When someone tugs or twists the mains cord of our milling motor, the switch terminals must not feel it. This part presses the cord into a saddle inside the double-insulated enclosure.

The cord is a rubber cable, 5.6 mm across. The saddle's flat top lies level with the cord's axis and has a half-round groove of 4.9 mm diameter. Two pilots for 2.9 mm pan-head screws stand 7 mm either side of the axis; the heads are 5.5 mm across and 2.3 mm high.

The cord's protective sleeve begins 4 mm behind the line of the screws, with a head 11 mm across. Over the clamp curves the enclosure's wall, of 30.4 mm radius, centred 23.3 mm below the cord's axis. The owner must be able to change the cord with a screwdriver. Quantity: 20,000 a year.

Two screws pull a small bridge down on the cord. It is injection moulded in flame-retardant, glass-filled nylon, which puts no extra metal against the cord in a double-insulated tool.

The groove has the saddle's 4.9 mm diameter. When the bridge lies flat on the saddle, the 5.6 mm cord is squeezed by 0.7 mm. The grip is thus set by the parts, and not by how hard someone turns the screws.

The bar is 7 mm wide, which leaves 0.5 mm to the sleeve's head. It is 3 mm thick: the screw heads then clear the curved wall by about 0.5 mm, and a bar 0.5 mm thicker would bring them against it. Over the cord, where 3 mm would leave only 0.55 mm of plastic, the bar rises in an arch with a 2 mm wall. The arch stays 1 mm clear of the screw heads. The holes are 3.2 mm, so the screws pass freely and bite only in the saddle.

The part in OpenSCAD (millimetres):

```openscad
// Cord clamp.

$fn = 96;

CORD_D = 5.6;
CLAMP_Y = 7;
CLAMP_W = 7;
CLAMP_T = 3;
GRIP_D = CORD_D - 0.7;

// The solid of revolution about X with this outline of [x, radius].
module turned(points) {
    rotate([0, 90, 0])
        rotate_extrude()
            polygon([for (p = points) [p[1], p[0]]]);
}

module plate() {
    linear_extrude(CLAMP_T)
        difference() {
            hull()
                for (y = [-CLAMP_Y, CLAMP_Y])
                    translate([0, y]) circle(d = CLAMP_W);
            for (y = [-CLAMP_Y, CLAMP_Y])
                translate([0, y]) circle(1.6);
        }
}

difference() {
    union() {
        plate();
        turned([[-3.2, 0], [-3, GRIP_D / 2 + 2], [3, GRIP_D / 2 + 2], [3.2, 0]]);
    }

    // Cord channel
    translate([-4, 0, 0])
        rotate([0, 90, 0])
            cylinder(h = 8, d = GRIP_D);

    // Everything below the flat underside
    translate([-CLAMP_W, -2 * CLAMP_Y, -GRIP_D])
        cube([2 * CLAMP_W, 4 * CLAMP_Y, GRIP_D]);
}
```
